A manipulator's lifting bar carries a counterbalance tail: two upright steel plates, 10 mm thick, welded along the bar's sides. As a backup to those welds, a strap under the bar is drawn up by an M12 bolt on each side, tightened to 12 kN. Design the seat for one bolt's head. From the bar's pivot axis and centreline, the bolt stands upright 170 mm ahead, 152 mm out from the mid-plane, with its head seated 87 mm above the centreline. The tail plate's outer face is 130 mm out, and its top edge there is about 125 mm up. The bar's top is at 60 mm. Painted, indoors; 200 a year.

The bolt pulls down 22 mm away from the tail plate, so the seat is a small bracket loaded in bending. A flat ear, laser cut from 12 mm S355 and welded edge-on to the plate, does it with no bending or machining.

The bending is greatest at the weld, 12 kN x 22 mm = 264 N m, so the ear is widest there: 70 mm. That section has 1,680 mm³, which gives 157 MPa. Toward the free edge it narrows to 40 mm, with 8 mm corner radii, because the moment has gone by then.

It stands out 44 mm, which puts the bolt in the middle and leaves plate all round the head. The 13.5 mm hole gives the M12 bolt some freedom to find the strap below.

The part in FreeCAD (millimetres):

```python
"""Tail ear. The origin is on the bolt's axis at the ear's underside, 170 ahead of the bar's pivot axis, 152 out and 75 above the centreline.
x runs along the bar, y outward and z up; the long edge, at y = -22, is welded to the tail plate."""

import FreeCAD as App
import Part
from FreeCAD import Vector

CLEAR = {4: 4.5, 5: 5.5, 6: 6.6, 8: 9, 10: 11, 12: 13.5, 16: 17.5, 20: 21}
STRAP_T = 12
EAR_L = 70
EAR_W = 44

points = [
    Vector(-EAR_L / 2, -EAR_W / 2, 0),
    Vector(EAR_L / 2, -EAR_W / 2, 0),
    Vector(20, EAR_W / 2, 0),
    Vector(-20, EAR_W / 2, 0),
]
t = STRAP_T

piece = Part.Face(Part.makePolygon(points + points[:1])).extrude(Vector(0, 0, t))
corners = [e for e in piece.Edges if e.BoundBox.ZLength > t / 2 and e.CenterOfMass.y > 0]
piece = piece.makeFillet(8, corners)
piece = piece.cut(Part.makeCylinder(CLEAR[12] / 2, t + 2, Vector(0, 0, -1)))

result = piece
Part.show(result)
```
